- Carries the drive of a floor robot from its gearbox down to a wheel pair that can swivel round this shaft.
- Datum: the shaft's axis, z = 0 at the lower face of the lower gear, upward positive.
- Lower gear: mitre gear with a 1.97 mm press bore, z 0 to 5.7. Its teeth mesh at about z 1, on a radius of 4.3 mm.
- Swivel sleeve: z 5.8 to 17.1, 6.2 mm outside. Its bore follows the shaft, but at least 1.3 mm of wall must remain.
- Upper gear: z 17.2 to 22.2; its bore follows the shaft.
- A neighbouring wheel passes 1.9 mm from the axis between z 23.2 and 26.2.
- Top bearing: 2.2 mm bore, z 27.2 to 32.
- Torque 16 mN·m running, 70 at stall; 155 rpm.
- Both gears must come to rest at a set depth when pressed on. The lower one goes on last, with the gearbox closed.
- 200,000 a year.

Two gears that must stop at a depth ask for two shoulders, so the shaft is thick in the middle: 3.2 mm from z 5.7 to 20.7, and 2 mm at both ends. It is cold headed from wire of the middle's size, with both ends extruded thinner, so no metal is turned away.

The thick part runs in the sleeve and leaves it enough wall. It also carries the upper gear on its last 3.5 mm. Above that the shaft must be thin: at 3.2 mm it would clear the passing wheel by only 0.3 mm, against 0.9 mm at 2 mm.

The weakest section is the 2 mm end at the lower shoulder. At stall the teeth push with 70 / 4.3 = 16 N, 4.7 mm away, which bends it with 32 x 75 / (π x 8) = 96 MPa; torsion adds 45 MPa of shear. Steel takes both.

The gears' grip is another matter: on smooth seats they would slip at stall. Once the lower gear's acetal has crept to a modulus of about 1000 MPa, its 0.03 mm of interference on 2 mm presses with about 1000 x 0.015 / 1.7 = 9 MPa. On 32 mm² of seat, with a friction of 0.15 and a radius of 1 mm, that alone holds 9 x 32 x 0.15 x 1 = 43 mN·m of the 70; the upper gear would hold about as little. So both seats have straight rolled knurls: 20 ridges, 2.1 mm across, from z 1 to 5, and 32 ridges, 3.3 mm across, from z 17.7 to 20.2. They stand 0.05 mm proud and bite into the bores. Even without friction, stall loads the lower gear's 20 x 0.05 x 4 = 4 mm² of flanks with 70 / 1 / 4 = 18 MPa, and the upper gear's 32 x 0.05 x 2.5 = 4 mm² with 70 / 1.6 / 4 = 11 MPa, far below acetal's yield of about 60 MPa.

The top ends at z 32, flush with its bearing, so an anvil can back it while the lower gear is pressed on. The ends are chamfered by 0.2 mm.

The part in FreeCAD (millimetres):

```python
"""Output shaft."""

import FreeCAD as App
import Part
from FreeCAD import Vector

SHAFT_D = 2
WHEEL_R = 12
AXLE_Z = WHEEL_R
OUTPUT_D = 3.2
OUTPUT_SHOULDER = 36
MITRE_END = 9
OUTPUT_SHAFT_L = 32
KNURLS = [(SHAFT_D + 0.1, 20, 1, 5), (OUTPUT_D + 0.1, 32, 17.7, 20.2)]  # size across the ridges, their number, foot and top; on smooth seats the gears would slip at stall
TAKE_OFF_SEAT = 47.3
OUTPUT_SHAFT_Z = TAKE_OFF_SEAT - OUTPUT_SHAFT_L  # its top is flush with the cover, where an anvil backs it as the mitre gear is pressed on


def turned(profile):
    """Revolves a profile of (radius, z) about the Z axis."""
    points = [Vector(r, 0, z) for r, z in profile]
    section = Part.Face(Part.makePolygon(points + points[:1]))
    return section.revolve(Vector(0, 0, 0), Vector(0, 0, 1), 360)


def output_shaft_profile():
    """The thick middle runs in the turret's sleeve; its shoulders stop the mitre gear and the output gear."""
    r, thick, lower, upper = SHAFT_D / 2, OUTPUT_D / 2, AXLE_Z + MITRE_END - OUTPUT_SHAFT_Z, OUTPUT_SHOULDER - OUTPUT_SHAFT_Z
    return [(0, 0), (r - 0.2, 0), (r, 0.2), (r, lower), (thick, lower), (thick, upper - 0.2), (thick - 0.2, upper), (r, upper),
            (r, OUTPUT_SHAFT_L - 0.2), (r - 0.2, OUTPUT_SHAFT_L), (0, OUTPUT_SHAFT_L)]


rod = turned(output_shaft_profile())

# Rolled ridges; the shallow grooves that their metal comes from are not drawn
bars = []
for across, ridges, foot, top in KNURLS:
    bar = Part.makeBox(0.12, 0.12, top - foot, Vector(-0.06, -0.06, foot))
    bar.rotate(Vector(0, 0, 0), Vector(0, 0, 1), 45)
    bar.translate(Vector(across / 2 - 0.085, 0, 0))
    for i in range(ridges):
        bars.append(bar.rotated(Vector(0, 0, 0), Vector(0, 0, 1), (i + 0.5) * 360 / ridges))

result = rod.multiFuse(bars).removeSplitter()
Part.show(result)
```
